- Mounts a camera window in the floor of a drone's sensor box. One window faces straight down, the other 22.5° off that.
- Pane: 20 mm across, 2 mm thick, of germanium (3.3 g) or glass.
- Box: a 23.5 mm round hole through a wall that is 4 mm thick there. Take its outer face as zero.
- Camera: lens barrel 19 mm across, its front 4 mm inside the outer face. Keep the view as open as the pane allows.
- The pane must not drop out if its sealant lets go.
- Forces are slight: accelerations reach 24 m/s².
- Rain, dust and −20 to 45 °C outside; the electronics behind must stay dry.
- 100 a year.

The pane faces the ground, so it goes in from above and rests on a ledge. Gravity then holds it even without sealant. The ledge leaves a 17 mm aperture and carries the pane on 1.5 mm all round.

The seat is 20.4 mm across, which leaves 0.2 mm round the pane for sealant. Outside it a 23 mm spigot, with a 1.3 mm wall, enters the box's hole with 0.25 mm all round for more. It is 4 mm long, as deep as the wall, and ends where the lens barrel begins.

A flange 26 mm across and 1.5 mm thick covers the gap from outside. The bezel itself is held only by its bond, but with a pane it weighs under 6 g.

I turn it from 6061-T6. Seat, spigot and aperture come from one chucking, so they are concentric and the ledge is flat enough not to stress a brittle pane. Anodising protects it outdoors.

The model, in OpenSCAD:

```openscad
// Bezel. z = 0 is the housing's outside; the pane drops in from behind.

$fn = 96;

BEZEL_D = 26;
BEZEL_T = 1.5;
BEZEL_SPIGOT = 23;
BEZEL_L = 4;
BEZEL_BORE = 17;
PANE = [20, 2];
BEZEL_SEAT = PANE[0] + 0.4;

r = BEZEL_D / 2;
spigot = BEZEL_SPIGOT / 2;
seat = BEZEL_SEAT / 2;

// Revolves an outline of (radius, length along the axis).
module turned(points) {
    rotate_extrude()
        polygon(points);
}

module bezel() {
    turned([
        [BEZEL_BORE / 2, -BEZEL_T],
        [r, -BEZEL_T],
        [r, 0],
        [spigot, 0],
        [spigot, BEZEL_L - 0.4],
        [spigot - 0.4, BEZEL_L],
        [seat, BEZEL_L],
        [seat, 0],
        [BEZEL_BORE / 2, 0]
    ]);
}

bezel();
```
